A safety controller pokes out through the door of a sealed case on an outdoor robot. The hood makes room for it and keeps the case closed to IP65.

Positions are from the centre of the door's window, on the door's outer face:
- The window is 106 mm wide and 136 mm high, in 2 mm steel.
- The controller is 90 mm wide and 100 mm high, centred, and stands 26 mm out.
- Two flat side plates, 2 mm thick, close the hood's left and right. Their outer faces are 110 mm apart.
- The robot's round cover passes outside, at a 256 mm radius about a vertical axis 207 mm behind the door's face.

Thirty are needed each year.

With flat plates closing left and right, what remains is a channel: a front, a top and a bottom. It comes from one strip of 2 mm S235 with two bends, so two of the hood's corners need no weld. A drawn box would need a press tool that 30 pieces a year don't justify.

The strip is 106 mm wide, to fit between the side plates. The channel is 140 mm high outside, so its legs stand on the door just clear of the 136 mm window.

It is 33 mm deep. Inside that leaves 31 mm for a controller 26 mm proud, so 5 mm of air. Outside, the curved cover is about 43 mm from the door at the hood's edges, which leaves 10 mm. The bends have a 2 mm inside radius, equal to the sheet. The hood is powder coated with the door.

The part in CadQuery (millimetres):

```python
"""Door hood: x across, y up. z = 0 is the outer face of its front, and z runs in to the door's outer face at z = 33."""

import cadquery as cq

CASE_T = 2
HOOD = (110, 140, 33)  # on the door, over the safety controller


def case_channel(wide, high, deep):
    """Front, top and bottom in one sheet, between two side walls."""
    length = wide - 2 * CASE_T
    inside = (
        cq.Workplane("XY", origin=(0, 0, CASE_T))
        .box(length, high - 2 * CASE_T, deep - CASE_T, centered=(True, True, False))
        .edges("|X and <Z")
        .fillet(CASE_T)
    )
    return (
        cq.Workplane("XY")
        .box(length, high, deep, centered=(True, True, False))
        .edges("|X and <Z")
        .fillet(2 * CASE_T)
        .cut(inside)
    )


hood = case_channel(*HOOD)

result = hood
```
